Please design the sheet for the stator of a two-phase stepper with 200 full steps a turn. Thirty-six make a stack 18 mm high, so 108,000 are needed a year. All sizes are from the motor's axis.

The rotor has 50 teeth on 15.9 mm and runs with a 0.05 mm gap. The end caps are 28 mm square with 2 mm corner radii; their spigots enter the stator's bore at 15.99 mm. M2 screws pass through on a 23 mm square. The front cap is clocked to the stack by four holes in its joint face, 1 mm wide and 0.5 deep, at x = ±12.3 and y = ±8.6 mm.

There are eight coils, alternating between the phases. Each coil is 2.2 mm long radially and builds up 1.4 mm on each side of its pole, over 0.25 mm of lining and play. A winding needle needs about 2 mm between neighbouring coils and enters from the bore through a gap of 0.8 mm.

At 800 rpm the field alternates at 667 Hz. The sheets must hold together as a pack before winding, since the bore is finished in the pack.

At 667 Hz solid iron would heat, so the stack is built from 0.5 mm insulated electrical steel, M400-50A. A progressive die suits 108,000 identical sheets a year.

Eight poles stand 45° apart and the rotor's tooth pitch is 7.2°. As 45 / 7.2 = 6.25, neighbouring poles sit a quarter tooth out of step, which is what two phases need. Each pole carries six teeth, parted by gaps 0.55 mm wide and 0.4 deep.

The poles are 2.2 mm wide. Their flux splits two ways in the yoke, so each side needs 1.1 mm; the thinnest place has 1.45. The slots are octagonal outside, which gives the coils flat backs and leaves steel in the corners for the 2.4 mm screw holes.

Four half-sheared pegs of 0.91 mm press into 0.9 mm pits in the next sheet and hold the pack together. Those of the last sheet stand 0.2 mm proud and enter the front cap's holes.

The bore is punched at 15.95 mm, so that honing the pack to 16 takes 0.025 mm a side. A bore punched at its finished 16 mm would leave nothing to hone: truing the pack would widen the 0.05 mm air gap. The gaps between the teeth are punched 0.025 mm deeper, which leaves their 0.4 mm after honing.

The part in CadQuery (millimetres):

```python
"""Stator lamination."""

from math import cos, radians, sin, tan
import cadquery as cq

M2_CLEAR = 2.4
FRAME, CORNER_R, HOLE_PITCH = 28, 2, 23
SHEET = 0.5
POLES, POLE_TEETH, POLE_W = 8, 6, 2.2
STATOR_BORE, SHOE_BACK, YOKE_APOTHEM, SLOT_MOUTH = 16, 9, 12.55, 0.8
PUNCHED_BORE = 15.95  # honed to STATOR_BORE in the pack
TOOTH_GAP, TOOTH_DEPTH = 0.55, 0.4
POLE_STEP = 360 / POLES
PEG_D, PIT_D, PEG_H = 0.91, 0.9, 0.2
STATOR_PEGS = [(x * 12.3, y * 8.6) for x in (-1, 1) for y in (-1, 1)]
ROTOR_TEETH = 50
TOOTH_STEP = 360 / ROTOR_TEETH


def slot_wall(inset, mouth):
    """Corners of the winding slot on +x, moved in by inset: shoe, pole, yoke, and back along the next pole."""
    half = radians(POLE_STEP / 2)
    shoe, yoke, flank = SHOE_BACK + inset, YOKE_APOTHEM - inset, POLE_W / 2 + inset
    on_pole = [(shoe, shoe * tan(half) - mouth / 2 / cos(half)), (shoe, flank), (yoke, flank)]
    side = [(u * cos(half) + v * sin(half), v * cos(half) - u * sin(half)) for u, v in on_pole]
    return [*side, (yoke / cos(half), 0), *((x, -y) for x, y in reversed(side))]


def slot_outline():
    """The winding slot with its mouth, which opens into the bore."""
    inside = STATOR_BORE / 2 - SLOT_MOUTH
    return [(inside, -SLOT_MOUTH / 2), *slot_wall(0, SLOT_MOUTH), (inside, SLOT_MOUTH / 2)]


def stator_gap_turns():
    return [pole * POLE_STEP + (k + 1 - POLE_TEETH / 2) * TOOTH_STEP for pole in range(POLES) for k in range(POLE_TEETH - 1)]


def turned(angle):
    return cq.Location((0, 0, 0), (0, 0, 1), angle)


def interlocked(outline, pegs):
    """A sheet of that outline with a peg above and a pit below at each place."""
    sheet = cq.Workplane("XY").placeSketch(outline).extrude(SHEET)
    studs = cq.Workplane("XY", origin=(0, 0, SHEET)).pushPoints(pegs).circle(PEG_D / 2).extrude(PEG_H)
    pits = cq.Workplane("XY").pushPoints(pegs).circle(PIT_D / 2).extrude(PEG_H)
    return sheet.union(studs).cut(pits)


slot = slot_outline()
outline = (
    cq.Sketch()
    .rect(FRAME, FRAME)
    .vertices()
    .fillet(CORNER_R)
    .reset()
    .rarray(HOLE_PITCH, HOLE_PITCH, 2, 2)
    .circle(M2_CLEAR / 2, mode="s")
    .reset()
    .circle(PUNCHED_BORE / 2, mode="s")
    .push([turned((pole + 0.5) * POLE_STEP) for pole in range(POLES)])
    .polygon([*slot, slot[0]], mode="s")
    .reset()
    .push([turned(turn) * cq.Location((STATOR_BORE / 2, 0, 0)) for turn in stator_gap_turns()])
    .slot(2 * TOOTH_DEPTH - TOOTH_GAP, TOOTH_GAP, mode="s")
    .reset()
)

result = interlocked(outline, STATOR_PEGS)
```
